Three dry toppings, such as nuts and sprinkles, are fed forwards by screws into a funnel; this piece houses all three feeds. The datum is the middle of its lower front edge. The screws are 23.6 mm across, with axes at x = -68, 0 and 68, 20 mm high, running front to back. Their flights end 88 mm behind the front.

Canisters of 60 mm outside, 300 tall and about 0.6 kg when full, stand over each axis 62 mm back and lift out by hand. The funnel fits on the front. A 3 mm motor plate fits on the back, 130 mm from the front, with screw heads 1.7 mm high within 34 mm round each axis. Two M4 screws hold each of these, at x = ±34: the funnel's are 16 mm high, the plate's 40. The block stands on four spacers, 15 mm across and 40 tall; M5 screws pass down through block and spacers at x = ±34, 22 and 100 mm behind the front. Neighbours leave 130 mm to each side. It touches food; 300 a year.

One block keeps three screws, canisters and motors in line, where three housings would each need aligning. Acetal is safe with food, mills cleanly and lets the screws run dry. It measures 208 x 130 x 52 mm.

The feed bores are 24 mm, 0.2 mm clear all round the screws, with 8 mm of material below. At the back each opens to 35 mm for 3 mm, to clear the motor's screw heads.

Each canister stands in a seat of 60.3 mm, 12 deep: loose enough to lift out, deep enough to hold it upright. Seats 68 mm apart leave 7.7 mm between them. Below each, a pocket of 28 x 48 mm with 10 mm corners drops the topping onto the screw.

Four through holes of 5.5 mm hold the block down, and M4 threads in front and back take funnel and motor plate. They lie at x = ±34, between the bores.

CAD program (CadQuery, mm):

```python
"""Topping block."""

import cadquery as cq


def grid(us, vs):
    return [(u, v) for u in us for v in vs]


def both(size, about=0):
    return (about - size, about + size)


FEED_X = (-68, 0, 68)
AUGER_Z = 20
TOPPER_SIZE = (104, 130, 52)
CANISTER_D = 60
CANISTER_Y = 62
TOPPER_SCREWS = grid(both(34), (22, 100))
FEED_PLATE_SCREWS = grid(both(34), [40])
FUNNEL_SCREWS = grid(both(34), [16])
PITCH = {3: 0.5, 4: 0.7, 5: 0.8, 6: 1, 8: 1.25, 10: 1.5, 12: 1.75}
CLEAR = {3: 3.4, 4: 4.5, 5: 5.5, 6: 6.6, 8: 9, 10: 11}


def tapped(body, face, points, d, depth):
    """Blind threads from the face down to depth, drilled three pitches deeper."""
    return (
        body.copyWorkplane(face)
        .pushPoints(points)
        .cboreHole(round(d - PITCH[d], 1), d, depth, depth + 3 * PITCH[d])
    )


half, long, high = TOPPER_SIZE
top = cq.Workplane("XY", origin=(0, 0, high))
front = cq.Workplane("XZ")
back = cq.Workplane("ZX", origin=(0, long, 0))  # local coordinates are (z, x)

pockets = (
    cq.Workplane("XY", origin=(0, 0, AUGER_Z + 6))
    .pushPoints(grid(FEED_X, [CANISTER_Y]))
    .rect(2 * 14, 2 * 24)
    .extrude(high)
    .edges("|Z")
    .fillet(10)
)

body = (
    cq.Workplane("XY")
    .box(2 * half, long, high, centered=(True, False, False))
    .edges("|Z")
    .fillet(4)
    .copyWorkplane(back)
    .pushPoints(grid([AUGER_Z], FEED_X))
    .cboreHole(24, 35, 3)
    .copyWorkplane(top)
    .pushPoints(grid(FEED_X, [CANISTER_Y]))
    .hole(CANISTER_D + 0.3, 12)
    .cut(pockets)
    .copyWorkplane(top)
    .pushPoints(TOPPER_SCREWS)
    .hole(CLEAR[5])
)
body = tapped(body, back, [(z, x) for x, z in FEED_PLATE_SCREWS], 4, 10)
body = tapped(body, front, FUNNEL_SCREWS, 4, 10)

result = body
```
